Housing for a carrier's batteries and switchgear. Datum: middle of the frame's top; x rear, y right, z up.
- Contents: two batteries, each 181 (x) x 167 x 77 high, in trays 186 x 172, side by side at x = -100. A plate 186 x 344 on four M5 points, 166 x 324, round x = 99. Battery clamp: M6 at x = -82 and -118. Leads run up to z = 112.
- Room: front tyres reach y = 188; the closed lid must stay below z = 132.
- Right wall (x, z, hole): 32, 78, 22.3; 156, 86, 22.3; 156, 46, 16.2; 90, 92, 15.2; 90, 60, 15.2; 0, 100, 6.7.
- Both ends: M12 glands at y = 45, 75, 105, z = 95; lid screws M5 at y = ±110, z = 114.5.
- Rear: M12 at 130, 95; M20 at 60, 58; M32 vent at -100, 36. Front: M32 vent at 0, 88.
- Carries 15 kg; splash. 300 a year.
- Held by four feet, each 40 wide and 28 high, spot-welded to the ends at y = ±150 and screwed to the frame with M6 at x = ±215.

At 300 a year a box with this many holes is best cut flat and folded: one laser program makes every opening, and there is no tool to pay for. I use 1.5 mm DC01, which folds tightly and welds well.

The contents set the plan. Battery trays and plate stand end to end in 400 mm. Two trays side by side need 360 mm, which also keeps the walls 8 mm inside the reach of the tyres. The walls are 122 mm high, so the leads pass over the batteries under the lid.

Floor and four walls are one blank with reliefs at the corners. The long walls run the full length and cover them, but do not seal them: folding leaves each corner a 0.2 mm slit up the wall and a 4 x 4 mm opening at the floor, which would let splash in. So all four corners are MIG-welded shut from floor to rim, with a copper block behind the opening to carry the weld across. The welds are ground flush before the box is painted, so that the lid slips over them and the floor lies flat on the frame. The program draws the box as folded, without these welds. M5 and M6 points are round holes for self-clinching nuts and standoffs, because 1.5 mm is too thin to tap. Glands and vents get plain round holes with 0.2 to 0.3 mm of play.

CAD program (FreeCAD, mm):

```python
"""Box tub, built on the brief's datum. The z of its holes is listed from the ground; FRAME_TOP, 300, is taken off."""

import math

import FreeCAD as App
import Part
from FreeCAD import Vector

FRAME_Z = 250
RAIL_H = 50
FRAME_TOP = FRAME_Z + RAIL_H
SHEET = 1.5
BOX_L = 400
BOX_W = 360
BOX_H = 122
LID_SCREW_Y, LID_SCREW_Z = 110, 414.5
BATTERY_X = -100
CLAMP_BOLTS = 36
PLATE_X = 99
PLATE_SCREWS = (166, 324)
PANEL = {  # x, z and hole on the right wall
    "isolator": (32, 378, 22.3), "auxiliary fuse": (90, 392, 15.2), "charge fuse": (90, 360, 15.2), "gauge": (156, 386, 22.3), "socket": (156, 346, 16.2), "aerial": (0, 400, 6.7)}
GLAND_Y, GLAND_Z, STOP_GLAND_Y, MOTOR_GLAND, GLAND_HOLE = (45, 75, 105), 395, 130, (60, 358), {12: 12.2, 20: 20.2}
VENT_D, VENTS = 32, {1: (-100, 336), -1: (0, 388)}  # y, z: air comes in low at the rear, passes the switchgear, and takes the gas of charging out high at the front
SIDES = (-1, 1)
X, Y, Z = Vector(1, 0, 0), Vector(0, 1, 0), Vector(0, 0, 1)


def channel_section(w, h, t, r):
    """A bent U that stands on its web."""
    bend = r + t
    c = w / 2 - bend  # y of the bend's centre

    def line(a, b):
        return Part.LineSegment(Vector(0, *a), Vector(0, *b)).toShape()

    def corner(side, radius):
        d = radius * math.sqrt(0.5)
        return Part.Arc(
            Vector(0, side * (c + radius), bend),
            Vector(0, side * (c + d), bend - d),
            Vector(0, side * c, bend - radius),
        ).toShape()

    edges = [
        line((-w / 2, h), (-w / 2, bend)),
        corner(-1, bend),
        line((-c, 0), (c, 0)),
        corner(1, bend),
        line((w / 2, bend), (w / 2, h)),
        line((w / 2, h), (w / 2 - t, h)),
        line((w / 2 - t, h), (w / 2 - t, bend)),
        corner(1, r),
        line((c, t), (-c, t)),
        corner(-1, r),
        line((t - w / 2, bend), (t - w / 2, h)),
        line((t - w / 2, h), (-w / 2, h)),
    ]
    return Part.Face(Part.Wire(edges))


def channel(w, h, t, r, length):
    """The U along x, centred on the origin."""
    return channel_section(w, h, t, r).translated(X * (-length / 2)).extrude(X * length)


def grid(x, y, centre=(0, 0)):
    return [(centre[0] + i * x / 2, centre[1] + j * y / 2) for i in SIDES for j in SIDES]


def pair(x, centre=(0, 0)):
    return [(centre[0] + i * x / 2, centre[1]) for i in SIDES]


def pan(length, width, height, t=SHEET):
    """Sheet folded up on four sides, radius t, with corner reliefs; the long walls cover the corners, which are drawn open and welded shut."""
    bend, relief = 2 * t, 2 * t + 1
    along = channel(width, height, t, t, length - 2 * relief)
    across = channel(length, height, t, t, width - 2 * relief).rotated(Vector(0, 0, 0), Z, 90)
    walls = []
    for s in SIDES:
        walls.append(Part.makeBox(length, t, height - bend,
                                  Vector(-length / 2, s * (width - t) / 2 - t / 2, bend)))
        end = width - 2 * t - 0.4
        walls.append(Part.makeBox(t, end, height - bend,
                                  Vector(s * (length - t) / 2 - t / 2, -end / 2, bend)))
    return along.multiFuse([across] + walls).removeSplitter()


STANDOFF_D, CLINCH_D = {3: 4.2, 5: 7.1}, {5: 6.4, 6: 8.7}

holes = []

# floor
for x, y in grid(*PLATE_SCREWS, (PLATE_X, 0)):
    holes.append(Part.makeCylinder(STANDOFF_D[5] / 2, 4 * SHEET, Vector(x, y, -2 * SHEET)))
for x, y in pair(CLAMP_BOLTS, (BATTERY_X, 0)):
    holes.append(Part.makeCylinder(CLINCH_D[6] / 2, 4 * SHEET, Vector(x, y, -2 * SHEET)))

# both end walls
for y in GLAND_Y:
    holes.append(Part.makeCylinder(GLAND_HOLE[12] / 2, 2 * BOX_L, Vector(-BOX_L, y, GLAND_Z - FRAME_TOP), X))
for y, z in pair(2 * LID_SCREW_Y, (0, LID_SCREW_Z - FRAME_TOP)):
    holes.append(Part.makeCylinder(CLINCH_D[5] / 2, 2 * BOX_L, Vector(-BOX_L, y, z), X))

# one end wall
holes.append(Part.makeCylinder(GLAND_HOLE[20] / 2, BOX_L, Vector(0, MOTOR_GLAND[0], MOTOR_GLAND[1] - FRAME_TOP), X))
holes.append(Part.makeCylinder(GLAND_HOLE[12] / 2, BOX_L, Vector(0, STOP_GLAND_Y, GLAND_Z - FRAME_TOP), X))
for side, (y, z) in VENTS.items():
    holes.append(Part.makeCylinder(VENT_D / 2 + 0.15, BOX_L, Vector(0, y, z - FRAME_TOP), X * side))

# right wall
for x, z, d in PANEL.values():
    holes.append(Part.makeCylinder(d / 2, BOX_W, Vector(x, 0, z - FRAME_TOP), Y))

tub = pan(BOX_L, BOX_W, BOX_H).cut(holes)

result = tub
Part.show(result)
```
